Steering electronics sit in a dry round can in the flooded tail of an underwater vehicle. The can's lid carries the boards and three connectors.

- Datum: centre of the lid's outer face, which lies on a bulkhead with a 72 mm window.
- Can: 80 mm bore, 95 mm rim. Four M4 screws come through the bulkhead and lid into it, on 43.8 mm radius at 90°, 150°, 270° and 330°.
- The can also has two M3 threads on that radius, at 30° and 210°, to close it before it is mounted.
- Connectors: one 5/8-18 and two 7/16-20, with 12 mm studs. Their plugs, 27.5 and 22 mm across, pass the window and are turned by hand.
- Boards: three M3 posts on 32 mm radius.
- Depth 200 m, 2.0 MPa; sea water. The connectors are of stainless steel; a zinc anode on the can protects the lid too, through bare metal where the two meet.
- Quantity: 25 a year.

A round seal calls for a turned piece; aluminium 6061-T6, hard anodised, is light and takes threads well. The flange's face toward the can is masked from the anodising, or the can's zinc couldn't protect the lid. A flange 97 mm across and 10 mm thick carries the screws. Behind it a 10 mm spigot fits the can's bore with 0.04 mm of play all round, and holds one O-ring of 2 mm cord.

Flange and spigot together make 20 mm, so the connectors' 12 mm studs have full thread. Pressure asks for much less: 1.24 x 2.0 x (40/20)² is 10 MPa.

The three ports sit on 19 mm radius, 120° apart. The largest plug then reaches 33 mm out, inside the window's 36 mm, and at least 8 mm is left between plugs for fingers. The posts' M3 threads lie on the inner face, between the ports, and stop 7 mm deep so that they can't leak. The two M3 closing screws are counterbored below the outer face, which must lie flat on the bulkhead.

The model, in CadQuery:

```python
"""Controller lid."""

import math
import cadquery as cq

PORT_THREAD = 11.11
POWER_THREAD = 15.875
CAN_D = 95
CAN_BORE = 80
CAN_SCREW_R = 43.8
CAN_LID_T = 10
CAN_SPIGOT = 10
CAN_PORT_R = 19
STACK_R = 32
PITCH = {2: 0.4, 3: 0.5, 4: 0.7, 5: 0.8, 6: 1, 8: 1.25, 10: 1.5, 12: 1.75, 16: 2}  # ISO 261 coarse
CLEAR = {2: 2.4, 3: 3.4, 4: 4.5, 5: 5.5, 6: 6.6, 8: 9}  # ISO 273 medium
COUNTERBORE = {3: 6.5, 4: 8, 5: 10, 6: 11, 8: 15}  # DIN 974
POINT = 0.18  # height of a 140 degree drill point, over its diameter


def tapped(m, depth):
    """A blind tapped hole, from its mouth at the origin down to the drill point."""
    drill_d = m - PITCH[m]
    drill_depth = depth + 2 * PITCH[m]
    return (
        cq.Workplane("XZ")
        .polyline([
            (0, 0),
            (m / 2, 0),
            (m / 2, -depth),
            (drill_d / 2, -depth),
            (drill_d / 2, -drill_depth),
            (0, -drill_depth - POINT * drill_d),
        ])
        .close()
        .revolve(360, (0, 0), (0, 1))
        .val()
    )


def on_circle(r, count, first=0):
    angles = [math.radians(first + 360 * k / count) for k in range(count)]
    return [(r * math.cos(a), r * math.sin(a)) for a in angles]


def gland(r, z, cord):
    """The corners of an O-ring's groove in a spigot, for a bore of that radius, in the order of rising z."""
    root, half = r - round(0.78 * cord, 2), {1.5: 1, 2: 1.325, 3: 1.9}[cord]
    return [(r - SPIGOT_PLAY, z - half), (root, z - half), (root, z + half), (r - SPIGOT_PLAY, z + half)]


SPIGOT_PLAY = 0.04
CAN_LID_PORTS = on_circle(CAN_PORT_R, 3)
CLOSING_SPOTS = on_circle(CAN_SCREW_R, 2, 30)
STACK_SPOTS = on_circle(STACK_R, 3, 60)
CLEAR_SPOTS = [s for k, s in enumerate(on_circle(CAN_SCREW_R, 6, 30)) if k % 3]

r, top = CAN_BORE / 2, CAN_LID_T + CAN_SPIGOT
lid = (
    cq.Workplane("XZ")
    .polyline([
        (0, 0),
        (CAN_D / 2 + 0.5, 0),
        (CAN_D / 2 + 1, 0.5),
        (CAN_D / 2 + 1, CAN_LID_T),
        (r - SPIGOT_PLAY, CAN_LID_T),
        *gland(r, top - 4.5, 2),
        (r - SPIGOT_PLAY, top - 1),
        (r - 1, top),
        (0, top),
    ])
    .close()
    .revolve(360, (0, 0), (0, 1))
)

# power and port threads
lid = lid.cut(cq.Workplane("XY").pushPoints(CAN_LID_PORTS[:1]).circle(POWER_THREAD / 2).extrude(top))
lid = lid.cut(cq.Workplane("XY").pushPoints(CAN_LID_PORTS[1:]).circle(PORT_THREAD / 2).extrude(top))

# flange screws, and the counterbored closing screws
lid = lid.cut(cq.Workplane("XY").pushPoints(CLEAR_SPOTS).circle(CLEAR[4] / 2).extrude(CAN_LID_T))
lid = lid.cut(cq.Workplane("XY").pushPoints(CLOSING_SPOTS).circle(CLEAR[3] / 2).extrude(CAN_LID_T))
lid = lid.cut(cq.Workplane("XY").pushPoints(CLOSING_SPOTS).circle(COUNTERBORE[3] / 2).extrude(4.5))

# tapped holes for the stack
stack_hole = tapped(3, 7)
for x, y in STACK_SPOTS:
    lid = lid.cut(cq.Workplane(obj=stack_hole.translate(cq.Vector(x, y, top))))

result = lid
```
